A vacuum unit on a robot's wrist needs a removable port that also holds its dust filter. Heights are upward from the port's face.

The aluminium base above has an M32 × 1 thread from 3.5 mm to 9.3 mm, then a 31 mm bore up to a flat seat at 11 mm with a 22 mm opening. An O-ring 27 × 1.5 seals against that seat. The filter is a disc 25 mm across and 1 mm thick, open over 22 mm; it must come out with the plug and lie against the seat.

Single suction cups screw in from below with G1/8 and pull 400 N. Alternatively a cup plate seats on the base at 3.5 mm and centres on this part with its 20 mm bore, so nothing outside that bore may hang lower. Fitters remove the plug from below with a spanner; it goes back with thread and O-ring greased, tightened to 8 N·m. Carton dust is normal. Yearly need: 1,500.

One turned piece of 6061-T6 does three jobs: port, centring pilot and filter holder. Both threads, the ring's step and the filter's recess are cut in one chucking, so they run true to each other.

The pilot is 19.95 mm for the plate's 20 mm bore, with flats milled 17 mm apart for the spanner. The shoulder above it starts at 3.7 mm, 0.2 mm clear of the cup plate.

The M32 thread is only 4 mm long and ends 1.6 mm before the base's full thread does, so the rim meets its seat first. Aluminium on aluminium can seize when dry, so the thread needs its grease each time. At 400 N it sees about 2 MPa in shear. A step 1.15 mm below the rim carries the O-ring and squeezes its 1.5 mm cord.

The filter presses into a recess 0.08 mm tight and can be pushed out through the port. Below it a chamber 22 mm wide and 2.5 mm deep holds nearly 1 cm³ of dirt.

The part in CadQuery (millimetres):

```python
"""Port plug. It carries the vacuum port, and its rim seats in the base with the filter's frame and an O-ring."""

import cadquery as cq

SPIGOT_Z = 3.5
FACE_GLAND = 1.15
G18_D = 9.73
EDGE = 0.3
PLUG_D = 32
PLUG_SEAT_Z = 11
PLUG_SUNK = 0.2
PLUG_THREAD_L, PLUG_NOSE_D, PLUG_RING_D = 4, 30.6, 27.2  # the thread ends short of the tap's lead in the base, so that the rim seats
PILOT_D, PILOT_FLATS, PORT_DEPTH = 19.95, 17, 7.5  # the pilot centres a cup plate and takes a spanner
FILTER_D = 25
FILTER_T = 1
FILTER_OPEN_D = 22
FILTER_TIGHT = 0.08

PLUG_Z = SPIGOT_Z + PLUG_SUNK
PLUG_OUTSIDE = [(PILOT_D - 2 * EDGE, 0), (PILOT_D, EDGE), (PILOT_D, PLUG_Z), (PLUG_D - 2 * EDGE, PLUG_Z), (PLUG_D, PLUG_Z + EDGE), (PLUG_D, PLUG_Z + PLUG_THREAD_L),
                (PLUG_NOSE_D, PLUG_Z + PLUG_THREAD_L + (PLUG_D - PLUG_NOSE_D) / 2), (PLUG_NOSE_D, PLUG_SEAT_Z - FACE_GLAND), (PLUG_RING_D, PLUG_SEAT_Z - FACE_GLAND),
                (PLUG_RING_D, PLUG_SEAT_Z - 0.2), (PLUG_RING_D - 0.4, PLUG_SEAT_Z)]
PLUG_INSIDE = [(G18_D + 2 * EDGE, 0), (G18_D, EDGE), (G18_D, PORT_DEPTH), (FILTER_OPEN_D, PORT_DEPTH), (FILTER_OPEN_D, PLUG_SEAT_Z - FILTER_T),
               (FILTER_D - FILTER_TIGHT, PLUG_SEAT_Z - FILTER_T), (FILTER_D - FILTER_TIGHT, PLUG_SEAT_Z - 0.3), (FILTER_D + 0.2, PLUG_SEAT_Z)]

plug = (
    cq.Workplane("XZ")
    .polyline([(d / 2, z) for d, z in PLUG_OUTSIDE + PLUG_INSIDE[::-1]])
    .close()
    .revolve(360, (0, 0), (0, 1))
)
flats = (
    cq.Workplane("XY")
    .rarray(PILOT_D, PILOT_FLATS + PILOT_D, 1, 2)
    .rect(PILOT_D, PILOT_D)
    .extrude(PLUG_Z)
)

result = plug.cut(flats)
```
